This is the left outer wall of a guided vehicle with a tower in front and a lifting table in the middle. It covers and carries no vehicle load. x counts rearward from the drive axle, z up from the floor.

- Bottom: deck at z = 220; over the wheel cover, x = ±240, the wall starts at 251.
- Top: roof 1,100 from the front to x = -455; body 465 to -275; table pocket 402 to +275; then 454 under a loose lid.
- The tower's rear wall and the pocket are folded sheets, with bends of 2.5 mm inside and 5 mm outside radius.
- Ends: the front and rear walls bring their own 45° corners to x = ±770.
- Panel openings: 253 × 588 at (-612.5, 564); 253 × 182 at (-612.5, 979); 154 × 81 at (0, 321).
- A beacon shows at (-366, 352) through 80 × 102; its frame has M5 threads at ±56, ±66.
- 40 a year, welded in and powder coated.

Since the end walls bring the folded corners, this wall can stay flat: one laser-cut piece of 2.5 mm S235, about 1,538 by 880 mm, with no bend to hold in tolerance over that length. It stops 1.1 mm short of each corner to leave a weld seam.

The stepped top edge follows the roof, body, pocket and lid. Where it meets a folded neighbour, its corners are rounded to the same 2.5 or 5 mm radius, so the seam closes without filler.

The openings leave 30 mm of sheet between the two tower panels and above the upper one, and 29.5 mm below the gauge opening. The beacon window has 9 mm corners and four 5.5 mm holes for M5 screws.

The model, in CadQuery:

```python
"""Left side sheet, drawn lying flat: y here is the height z above the floor, and the thickness grows outward from the inner face on z = 0."""

import cadquery as cq

HALF_L = 800
CORNER = 30
DECK_Z, DECK_T = 205, 15
DECK_TOP = DECK_Z + DECK_T
BAY_X = 240  # half the length of the drive bay and of its cover
SKIN, SKIN_R, SEAM = 2.5, 2.5, 1.1
BODY_Z = 465
WALL_Z = 454
TOWER_X, ROOF_Z = -455, 1100
POCKET_X, POCKET_Z = 275, 402
SIDE_PANEL, SIDE_PANEL_AT = (253, 588), (-612.5, 564)
TOP_PANEL, TOP_PANEL_AT = (253, 182), (-612.5, 979)
GAUGE_PANEL = (154, 81)
GAUGE_Z = 321
COVER_Z = 251
BEACON_AT = (-366, 352)
BEACON_WINDOW = (80, 102)
BEACON_BOLTS = (56, 66)
CLEAR = {3: 3.4, 4: 4.5, 5: 5.5, 6: 6.6, 8: 9, 10: 11, 12: 13.5}


def four(x, y, about=(0, 0)):
    return [(about[0] + i * x, about[1] + j * y) for i, j in ((1, 1), (-1, 1), (-1, -1), (1, -1))]


def rounded_panel(size, at, r):
    return cq.Workplane("XY").center(*at).rect(*size).extrude(SKIN).edges("|Z").fillet(r)


bay_top = COVER_Z
openings = [(TOP_PANEL, TOP_PANEL_AT), (GAUGE_PANEL, (0, GAUGE_Z))]
windows = [(BEACON_WINDOW, BEACON_AT)]
screws = four(*BEACON_BOLTS, BEACON_AT)

end, bend = HALF_L - CORNER - SEAM, SKIN + SKIN_R
sheet = (
    cq.Workplane("XY")
    .polyline([(-end, DECK_TOP), (-BAY_X, DECK_TOP), (-BAY_X, bay_top), (BAY_X, bay_top), (BAY_X, DECK_TOP), (end, DECK_TOP), (end, WALL_Z), (POCKET_X, WALL_Z),
               (POCKET_X, POCKET_Z), (-POCKET_X, POCKET_Z), (-POCKET_X, BODY_Z), (TOWER_X, BODY_Z), (TOWER_X, ROOF_Z), (-end, ROOF_Z)])
    .close()
    .extrude(SKIN)
)
for at, r in (((TOWER_X, ROOF_Z), bend), ((-POCKET_X, BODY_Z), bend), ((-POCKET_X, POCKET_Z), SKIN_R), ((POCKET_X, POCKET_Z), SKIN_R)):
    sheet = sheet.edges(cq.selectors.NearestToPointSelector((*at, SKIN / 2))).fillet(r)  # follows the bends beside it

for size, at in [(SIDE_PANEL, SIDE_PANEL_AT), *openings]:
    sheet = sheet.cut(rounded_panel(size, at, 2))
for size, at in windows:
    sheet = sheet.cut(rounded_panel(size, at, 9))
sheet = sheet.cut(cq.Workplane("XY").pushPoints(screws).circle(CLEAR[5] / 2).extrude(SKIN))

result = sheet
```
